- Holds a brass-wool pad in a soldering-tip cleaner and catches the solder blown into it. The user pulls it out to the rear without tools.
- Datum: machine deck, middle of the cleaner, outer face of its front wall.
- The housing is 47 mm wide inside. The front wall's inner face is 1.5 mm back and the housing ends 92 mm back.
- The deck is its floor. The rear is open up to a lip 88 mm above the deck, and this part must close that opening.
- Solder enters through a mouth in the front wall, from 58 to 90 mm high.
- Contents: a 40 g pad nearly as large as the housing, with hot solder drops and flux.
- 300 a year.

The tray is also the cleaner's back door, so one bent sheet does both. It is 46.2 mm wide, which leaves 0.4 mm on each side, and stops 0.5 mm behind the front wall.

The sides and front rise only 16 mm. That keeps the pad and fallen solder in place and leaves the mouth open from 58 mm up. The rear wall rises 87 mm, 1 mm under the housing's lip. Above its bend it is 46.2 mm wide, which leaves 0.4 mm on each side. Cut back at the corners like the other walls, it would be only 43.2 mm wide and leave a slit of 1.9 mm on each side, where solder can spray out. Beside the bend, a notch 4 mm wide and 2.4 mm high stays open at each corner, far below the mouth and behind the pad; crumbs can get out there. The handle is a bought phenolic knob on the outside of this wall, 40 mm above the deck. An M4x8 screw holds it from inside, through a 4.5 mm hole. A 20 mm finger hole would save the knob, but a finger hooked through it would go into the wool, among hot solder drops.

Stainless 304, 1.2 mm thick, stands flux and hot drops without a coating that would burn. The blank is laser-cut and has four bends. Round reliefs keep the corners from tearing and need no weld. Fine crumbs can fall through them, onto a deck that wipes clean.

The model, in build123d:

```python
"""Dross tray."""

from build123d import *

FRONT = (0, -1, 0)
STANDING = (Align.CENTER, Align.CENTER, Align.MIN)
CUT = Mode.SUBTRACT
SHEET = 1.5
SKIN = 1.2
CLEANER_W = 50
CLEANER_D = 92
DROSS_HALF = CLEANER_W / 2 - SHEET - 0.4
DROSS_H = 87


def patch(x0, x1, y0, y1, radius=0, mode=Mode.ADD):
    """A rectangle of a sketch, by its edges."""
    with Locations(((x0 + x1) / 2, (y0 + y1) / 2)):
        if radius:
            RectangleRounded(abs(x1 - x0), abs(y1 - y0), radius, mode=mode)
        else:
            Rectangle(abs(x1 - x0), abs(y1 - y0), mode=mode)


def rods(d, spots, way, length, mode=Mode.ADD):
    with Locations(*[Plane(spot, z_dir=way) for spot in spots]):
        Cylinder(d / 2, length, align=STANDING, mode=mode)


def drill(d, spots, way, depth, point=False):
    rods(d, spots, way, depth, CUT)
    if point:
        with Locations(*[Plane(Vector(spot) + Vector(way) * depth, z_dir=way) for spot in spots]):
            Cone(d / 2, 0, 0.3 * d, align=STANDING, mode=CUT)


def flange(a, b, out, up, high, t, grow=(0, 0), radius=None):
    """A right-angle bend and its leg. a to b: where the bend starts on the flat's outer face; high: over that face; grow: the leg's extra width at a and b."""
    a, b, out, up, outer = Vector(a), Vector(b), Vector(out), Vector(up), (radius or t) + t
    along = (b - a).normalized()
    with BuildSketch(Plane(a, out, out.cross(up))) as bend:
        with Locations((0, outer)):
            Circle(outer)
            Circle(outer - t, mode=CUT)
        Rectangle(outer, outer, align=Align.MIN, mode=Mode.INTERSECT)
    extrude(bend.sketch, amount=(b - a).length, dir=along)
    with BuildSketch(Plane(a - along * grow[0], out, out.cross(up))) as leg:
        patch(outer - t, outer, outer, high)
    extrude(leg.sketch, amount=(b - a).length + sum(grow), dir=along)


def pan(plane, x0, x1, y0, y1, t, west=0, east=0, south=0, north=0):
    """A sheet on a plane, by its outside sizes, with flanges of these heights and a relief where two meet."""
    xs = ((x0 + 2 * t * bool(west), west, -1), (x1 - 2 * t * bool(east), east, 1))
    ys = ((y0 + 2 * t * bool(south), south, -1), (y1 - 2 * t * bool(north), north, 1))
    with BuildSketch(plane) as flat:
        patch(xs[0][0], xs[1][0], ys[0][0], ys[1][0])
        for x, y in [(x, y) for x, one, _ in xs for y, other, _ in ys if one and other]:
            with Locations((x, y)):
                Circle(t, mode=CUT)
    extrude(flat.sketch, amount=t)
    for sides, ends, out, order in ((xs, ys, plane.x_dir, 1), (ys, xs, plane.y_dir, -1)):
        for at, high, sign in sides:
            if high:
                a, b = (plane.from_local_coords((at, end - way * t * bool(meets))[::order]) for end, meets, way in ends)
                flange(a, b, out * sign, plane.z_dir, high, t, [(2 * t - 0.3) * bool(meets) for _, meets, _ in ends])


with BuildPart() as tray:  # holds the wool, closes the box and pulls out backward by a knob
    pan(Plane.XY, -DROSS_HALF, DROSS_HALF, SHEET + 0.5, CLEANER_D, SKIN, west=16, east=16, south=16, north=DROSS_H)
    with Locations((0, CLEANER_D - SKIN / 2, 2 * SKIN)):  # above its bend the rear wall is as wide as the tray, past the ends of the sides
        Box(2 * DROSS_HALF, SKIN, DROSS_H - 2 * SKIN, align=STANDING)
    drill(4.5, [(0, CLEANER_D, 40)], FRONT, SKIN)  # for the knob's M4 screw

result = tray.part
```
